Please design the arm that takes one suspension spring of a robot's drive wheel and also lets a mechanic jack that wheel up by hand.

It bolts to an 8 mm steel plate that stands upright. Datum is the centre of its seat there. The plate has a 10 mm hole at the datum, 9 mm holes 14 above and below, and a 5 mm dowel hole 14 to one side. A vertical 14 mm post passes 42 mm out from the plate. Two flanged bushes, 22 mm outside and 16 long, surround it, with their flanges seated 20 above and 20 below the datum. A 29 mm spring presses on the upper flange with up to 380 N.

An M8 jack bolt with a 13 mm head and lock nut must stand beyond the spring. It pushes the arm up with 800 N. There is room to 95 mm from the plate. 400 a year.

Jacking is the hard case. The bolt stands 68 mm out, where its nut clears the spring by 4 mm. 800 N there gives 54 N m, and the lower M8 screw feels about 1.25 kN, little for it.

6061 bar is strong enough and quick to cut. The boss is turned to 52 mm, with a 10 mm pilot that centres it in the plate. The first 20 mm stay round, for a broad seat round the two M8 threads. Beyond that, two flats are milled 40 apart for the bush flanges, and the 22 mm bush bore runs across them. The dowel hole fixes the angle, so that the bore stands parallel to the post.

The length of 78 leaves 6 mm of metal outside the jack thread, which runs the full 40 mm between the flats.

The part in OpenSCAD (millimetres):

```openscad
// Jacking boss.

$fn = 96;
eps = 0.01;

// M8 thread
SCREW_D = 8;
PITCH = 1.25;
CORE = 6.8;

CARRIER_T = 8;
BOSS_D = 52;
BOSS_REACH = 42;
BOSS_H = 40;
BOSS_ROUND = 20;
BOSS_PILOT = 10;
BOSS_SCREW = 14;
BOSS_TAP = 14;
DOWEL_AT = [0, -14];  // clocks each boss
DOWEL_D = 5;
DOWEL_L = 16;
DOWEL_DEPTH = DOWEL_L - CARRIER_T + 2;
JACK_BOSS_L = 78;
JACK_REACH = 68;
JACK_HOLE_D = 8;
BUSH_OD = 22;

// A tapped blind hole down from z = 0, with the drill's run-on and point.
module blind_thread(d, depth) {
    r = CORE / 2;
    end = depth + 3 * PITCH;
    rotate_extrude()
        polygon([
            [0, eps], [d / 2, eps], [d / 2, -depth],
            [r, -depth], [r, -end], [0, -end - 0.6 * r]
        ]);
}

// A hole right through the boss along x, at height z.
module cross_hole(d, z) {
    translate([0, 0, z])
        rotate([0, 90, 0])
            cylinder(d = d, h = BOSS_D + 2, center = true);
}

// Its seat lies on z = 0; the post runs along x.
module slide_boss(length) {
    r = BOSS_D / 2;
    p = BOSS_PILOT / 2 - 0.02;
    difference() {
        rotate_extrude()
            polygon([
                [0, -5], [p - 0.5, -5], [p, -4.5], [p, 0], [r, 0],
                [r, length - 1], [r - 1, length], [0, length]
            ]);

        // flats above the round foot
        for (side = [-1, 1])
            translate([side * (BOSS_H / 2 + 10), 0, BOSS_ROUND + length / 2])
                cube([20, BOSS_D, length], center = true);

        cross_hole(BUSH_OD, BOSS_REACH);

        for (side = [-1, 1])
            translate([side * BOSS_SCREW, 0, 0])
                rotate([180, 0, 0])
                    blind_thread(SCREW_D, BOSS_TAP);

        translate([DOWEL_AT[0], DOWEL_AT[1], -eps])
            cylinder(d = DOWEL_D, h = DOWEL_DEPTH + eps);
    }
}

difference() {
    slide_boss(JACK_BOSS_L);
    cross_hole(JACK_HOLE_D, JACK_REACH);
}
```
